In a pool robot the felt filter bag straddles the motor box, and suction of up to 2.5 kPa draws the felt toward it. Something must hold the felt off so that 18 m³ of water an hour can pass in between; we build 8,000 robots a year. Heights count from the underside of the box's four mounting tabs, which have 4.2 mm screws at x ±45, y ±160.3. The box's flange is 114 mm wide and 290 mm long, and its lid hangs down 17.3 mm within 37 mm of the centre line and 13 mm out to 43 mm. The bag's two lobes face the box at x ±64 and reach up to 104 mm; between them the felt dips to -27 mm in the middle. The shell's end walls stand at y ±164.8. The water is chlorinated.

The gap between box and felt is narrow, 57 to 64 mm from the middle, so the screen is a thin trough that follows the bag's saddle. Its wall is 2.5 mm and its sides lean outward from 60.5 mm to about 62 mm, which clears the flange and lets it draw from the mould. PP is cheap and takes little harm from pool water.

The floor has 128 windows of 9 x 14 mm and the sides 192 of 13.5 mm square. Together they open about 0.05 m², but water from the floor must squeeze up past the box's flange through slits of about 1.2 mm. The sides alone open 0.035 m², so 18 m³/h passes them at only 0.14 m/s.

The sides rise to 110 mm, just above the bag's lobes, so the felt cannot fold over the edge. At each end a tab lies under the box's own tabs, and the same four screws hold both.

Above the tabs the ends are open, so the sides stand free, and a clogged bag leans them toward the box. Alone they would not bear it: 2.5 kPa puts about 72 N on each side and 3.5 N m on the foot of its windows, where only 81 mm of its length is solid. That is some 42 MPa, while PP yields at about 30, so the sides would fold onto the box's wall, 15 mm away, and choke the water's way up. Ribs on the screen itself could not pass the box's flange, so the box's designer is asked for upright ribs for the sides to rest on: five on each long wall, 2 mm thick, at y 0, ±51 and ±119 behind the screen's upright bars, from the flange up to 84 mm and out to 56 mm from the middle. They go no higher, as the robot's cable passes over one of them at about 87 mm. The box doesn't have these ribs yet, and the screen must not be made before it gets them.

A side meets the ribs after a lean of 3.5 mm. With PP's stiffness of about 1,300 MPa they then take half its load, 36 N, at 77 mm above the foot of the windows. That leaves 3.5 - 2.8 = 0.7 N m at the foot, or some 8 MPa. Between the ribs the sides bend by 2 mm more at most, so over 9 mm of the water's way up stays open. The lean on the ribs is still to be tested with a clogged bag.

The part in FreeCAD (millimetres):

```python
"""Filter screen. Heights here count from the pool's floor: the underside of the box's tabs is at z = 86."""

import math
import FreeCAD as App
import Part
from FreeCAD import Vector

WALL = 3.2
TOP_H = 276
SIDE_Y = 168
BOX_H = 86
BOX_FLANGE = (114, 290, 4)
POST_X = 45
POST_Y = 160.3
POST_PLAY = 1.5
POSTS = [(x, y) for x in (-POST_X, POST_X) for y in (-POST_Y, POST_Y)]
SCREEN_X, SCREEN_H, SCREEN_TOP_H, SCREEN_Y, SCREEN_WALL, MESH = 61, 60, 196, 148.5, 2.5, (12, 17)
WALL_Y = SIDE_Y - WALL


def tan(degrees):
    return math.tan(math.radians(degrees))


def rect(w, h, r=0, at=(0, 0)):
    return [(at[0] + sx * w / 2, at[1] + sy * h / 2, r) for sx, sy in ((1, -1), (1, 1), (-1, 1), (-1, -1))]


def oval(w, h, at=(0, 0)):
    return rect(w, h, min(w, h) / 2, at)


def both(half):
    """A symmetric outline from its right half."""
    return half + [(-p[0], *p[1:]) for p in half[::-1] if p[0]]


def outline(points, inset=0, z=0):
    """A closed wire counterclockwise through convex corners (x, y) or (x, y, radius), moved inward by inset."""
    spots = [Vector(p[0], p[1], z) for p in points]
    corners = []
    for k, p in enumerate(spots):
        u = (p - spots[k - 1]).normalize()
        v = (spots[(k + 1) % len(spots)] - p).normalize()
        turn = u.getAngle(v)
        p = p + Vector(0, 0, 1).cross(u + v) * (inset / (1 + u.dot(v)))
        r = points[k][2] if len(points[k]) > 2 else 0
        r = max(r - inset, 0.2) if r else 0
        reach = r * math.tan(turn / 2)
        middle = p + (v - u).normalize() * (r / math.cos(turn / 2) - r) if r else None
        corners.append((p - u * reach, middle, p + v * reach))
    edges = []
    for (a, middle, b), (c, _, _) in zip(corners, corners[1:] + corners[:1]):
        if middle is not None:
            edges.append(Part.Arc(a, middle, b).toShape())
        if (c - b).Length > 1e-4:
            edges.append(Part.LineSegment(b, c).toShape())
    return Part.Wire(edges)


def prism(points, z0, z1, draft=0, inset=0):
    """An outline extruded from z0 to z1, narrowing on the way by its draft."""
    if not draft:
        return Part.Face(outline(points, inset, z0)).extrude(Vector(0, 0, z1 - z0))
    return Part.makeLoft([outline(points, inset, z0), outline(points, inset + abs(z1 - z0) * tan(draft), z1)], True, True)


def span(x0, x1, y0, y1, r=0):
    return rect(abs(x1 - x0), abs(y1 - y0), r, ((x0 + x1) / 2, (y0 + y1) / 2))


def crosswise(shape):
    """Stands a cross-section upright, its z toward -y."""
    return shape.rotated(Vector(0, 0, 0), Vector(1, 0, 0), 90)


def post_slot(x, y, w):
    """A slot for a post screw, open toward the wall."""
    return prism(oval(w, w + 10, (x, y + math.copysign(5 - POST_PLAY, y))), BOX_H - SCREEN_WALL, BOX_H + BOX_FLANGE[2])


def screen_section():
    return both([(0, SCREEN_H, 160), (SCREEN_X - 0.5, SCREEN_H + 9, 12), (SCREEN_X + 1.5, SCREEN_TOP_H + 10)])


section, inner = screen_section(), SCREEN_Y - SCREEN_WALL
# when the bag is clogged, the upright bars at y = 0, 51 and 119 to either side are to rest on ribs that the motor box must still get
columns = [MESH[1] * (k - 7.5) for k in range(16)]

limits = prism(rect(200, 2 * SCREEN_Y), BOX_H, SCREEN_TOP_H, 1).fuse(prism(rect(200, 2 * SCREEN_Y), BOX_H, SCREEN_H - 1, 1))
screen = crosswise(prism(section, -200, 200)).common(limits)
room = prism(rect(200, 400), BOX_H, TOP_H).fuse(prism(rect(200, 2 * inner), BOX_H, SCREEN_H - 1, 1))
screen = screen.cut(crosswise(prism(section, -200, 200, inset=SCREEN_WALL)).common(room))

tabs = [
    prism(span(-POST_X - 7, POST_X + 7, side * (inner + 1), side * (WALL_Y - POST_PLAY), 1), BOX_H - SCREEN_WALL, BOX_H)
    for side in (1, -1)
]
screen = screen.multiFuse(tabs).removeSplitter()
screen = screen.cut([post_slot(*at, 5) for at in POSTS])

screen = screen.cut([
    prism(rect(MESH[0] - 3, MESH[1] - 3, 0, (MESH[0] * (k - 3.5), y)), SCREEN_H - 1, SCREEN_H + 14, -1)
    for k in range(8) for y in columns
])
rows = range(BOX_H + 14, SCREEN_TOP_H - 8, MESH[1])
opening = MESH[1] - 3.5
screen = screen.cut([
    Part.makeBox(4 * SCREEN_X, opening, opening, Vector(-2 * SCREEN_X, y - opening / 2, h - opening / 2))
    for h in rows for y in columns
])

result = screen
Part.show(result)
```
